The body of a 2.3 kW servo motor holds the stator between two end shields. z runs rearward from the front end, y up.
- Shield seats 126 mm apart. Each shield has a spigot of 119.92 mm, 6 mm long, with an O-ring.
- Front shield: M5 screws at radius 67.5, at 58 degrees from x and every 90 on. Rear: M5 at x ±34.5, y ±58.5.
- Steel stator: 120.17 to 120.28 mm across, from z 18 to 102. It passes on 36.5 N m and about 200 W, with the body at up to 107 °C. A 3 mm pin at x -15.5, z 87 sets its angle.
- Socket pedestal on top, centred at z 99: M3 screws at x ±28, z 79.5 and 118.5. Inside its 43.5 mm square mouth, three leads come out behind the stator and an M4 earth screw is needed.
- M8 bolt heads of 13 mm at radius 72.5, on the diagonals, stay clear.
- Room: 130 mm square. IP65. 20,000 a year.

The section is the same from end to end, so I saw it from a 6063-T6 extrusion, then bore, drill and paint it. A casting would need draft in the long bore.

The raw bore is 118 mm. Turned to 120 H7, it grips the stator by 0.135 to 0.28 mm; at 107 °C aluminium gains 0.12 mm on steel, so even the loosest pair holds. A ring left at 118 mm from z 7.5 to 18 stops the stator.

The round flanks are 4 mm thick. Flats 82 mm wide above and below, and rails at the sides, give the M5 threads metal, while the cut-back corners leave the bolt heads 2 mm. The leads pass a 22 x 9 mm slot at z 115. The pedestal's holes are blind, 8.5 mm deep, so no water follows them. The earth screw has a 10 mm spot face kept free of paint.

The model, in build123d:

```python
"""Housing. z = 0 is its front end; WINDOW_Z, EARTH_Z, PEDESTAL_Z, STACK_Z and the z in LOCK_AT count from the motor's flange face, FLANGE_T in front of it."""

import math
from build123d import *

PITCH = {3: 0.5, 4: 0.7, 5: 0.8, 6: 1.0}
FLANGE = 130
FLANGE_T = 13
TIE_R = 67.5
TIE_ANGLE = 58
REAR_TIE_PITCH = (69, 117)  # four M5 screws of the rear shield, in x and y
TIE_THREAD, TIE_DRILL = 16, 20
HOUSING_L, HOUSING_D, HOUSING_BORE, HOUSING_RAW_BORE = 126, 128, 120, 118
RAIL_OUT, RAIL_IN = 41, 31  # edges of the side rails, from the middle
RAIL_GROOVE_R, RAIL_GROOVE_PITCH = 0.8, 4  # two grooves along each rail
HOUSING_LAND = 7.5  # length of the front register
WINDOW_W, WINDOW_L, WINDOW_Z = 22, 9, 128  # for the phase leads
EARTH_X, EARTH_Z = 14.5, 120  # earth screw under the pedestal
EARTH_SEAT_D, EARTH_SEAT = 10, 0.3  # its spot face, kept free of paint
LOCK_AT = (-15.5, 100)
LOCK_D = 3
PEDESTAL_Z = 112
PEDESTAL_SCREWS = (56, 39)
PEDESTAL_THREAD, PEDESTAL_DRILL = 6.5, 8.5
STACK_Z = 31


def polar(r, angle):
    return (r * math.cos(math.radians(angle)), r * math.sin(math.radians(angle)))


def circle_of(d, count, first):
    return [polar(d / 2, first + 360 * k / count) for k in range(count)]


def corners(dx, dy, at=(0, 0)):
    return [(at[0] + i * dx / 2, at[1] + j * dy / 2) for i, j in ((1, 1), (-1, 1), (-1, -1), (1, -1))]


def slope(degrees):
    return math.tan(math.radians(degrees))


def outline(points, plane=Plane.XY):
    """A flat face through the points; its normal is the plane's."""
    area = sum(a[0] * b[1] - b[0] * a[1] for a, b in zip(points, points[1:] + points[:1]))
    return Face(Wire.make_polygon([plane.from_local_coords(tuple(p)) for p in (points if area > 0 else points[::-1])]))


def turned(profile, mode=Mode.ADD):
    """Revolves (radius, z) points about z."""
    return revolve(outline(profile, Plane.XZ), Axis.Z, mode=mode)


def rod(d, start, end, d_end=None):
    """A cylinder, or with d_end a cone, from one point to another."""
    way = Vector(end) - Vector(start)
    plane = Plane(start, z_dir=way)
    return Solid.make_cylinder(d / 2, way.length, plane) if d_end is None else Solid.make_cone(d / 2, d_end / 2, way.length, plane)


def pins(places, d, z0, z1, draft=0):
    """Bosses or holes along z, d across at z0 and narrowing toward z1."""
    return [rod(d, (*p, z0), (*p, z1), d - 2 * abs(z1 - z0) * slope(draft) if draft else None) for p in places]


def posts(places, d, y0, y1, draft=0):
    """The same along y, at (x, z) places."""
    return [rod(d, (x, y0, z), (x, y1, z), d - 2 * abs(y1 - y0) * slope(draft) if draft else None) for x, z in places]


def blind(places, d, z, depth, drilled, way=1):
    """Tapped blind holes along z: the thread at its major diameter, then the tap drill."""
    return pins(places, d, z, z + way * depth) + pins(places, d - PITCH[d], z, z + way * drilled)


TIE_HOLES = circle_of(2 * TIE_R, 4, TIE_ANGLE)
REAR_TIE_HOLES = corners(*REAR_TIE_PITCH)


def cross_section(waisted):
    """The square with its four corners cut away to clear the mounting bolts."""
    with BuildSketch() as section:
        Rectangle(FLANGE, 2 * RAIL_OUT)
        if waisted:
            Rectangle(FLANGE, 2 * RAIL_IN, mode=Mode.SUBTRACT)
        Rectangle(2 * RAIL_OUT, FLANGE)
        Circle(HOUSING_D / 2)
        fillet(section.vertices().filter_by(lambda v: math.hypot(v.X, v.Y) > HOUSING_D / 2 - 0.1 and abs(v.Y) > 1), 1)
        if waisted:
            with GridLocations(FLANGE, RAIL_OUT + RAIL_IN, 2, 2), GridLocations(0, RAIL_GROOVE_PITCH, 1, 2):
                Circle(RAIL_GROOVE_R, mode=Mode.SUBTRACT)
    return section.sketch


r, raw, stop = HOUSING_BORE / 2, HOUSING_RAW_BORE / 2, STACK_Z - FLANGE_T
top, earth, lock = FLANGE / 2, (EARTH_X, EARTH_Z - FLANGE_T), (LOCK_AT[0], LOCK_AT[1] - FLANGE_T)
with BuildPart() as housing:
    extrude(cross_section(True), HOUSING_L)
    turned([(0, 0), (r + 0.6, 0), (r, 1), (r, HOUSING_LAND), (raw, HOUSING_LAND), (raw, stop), (r, stop), (r, HOUSING_L - 1), (r + 0.6, HOUSING_L), (0, HOUSING_L)], Mode.SUBTRACT)
    add(blind(TIE_HOLES, 5, 0, TIE_THREAD, TIE_DRILL) + blind(REAR_TIE_HOLES, 5, HOUSING_L, TIE_THREAD, TIE_DRILL, -1), mode=Mode.SUBTRACT)
    places = corners(*PEDESTAL_SCREWS, (0, PEDESTAL_Z - FLANGE_T))
    add(posts(places, 3, top, top - PEDESTAL_THREAD) + posts(places, 2.5, top, top - PEDESTAL_DRILL) + posts([lock], LOCK_D, top, r - 5), mode=Mode.SUBTRACT)
    add(posts([earth], 4, top, r - 5) + posts([earth], EARTH_SEAT_D, top, top - EARTH_SEAT), mode=Mode.SUBTRACT)
    with BuildSketch(Plane.XZ.offset(-top)):
        with Locations((0, WINDOW_Z - FLANGE_T)):
            SlotOverall(WINDOW_W, WINDOW_L)
    extrude(amount=10, mode=Mode.SUBTRACT)

result = housing.part
```
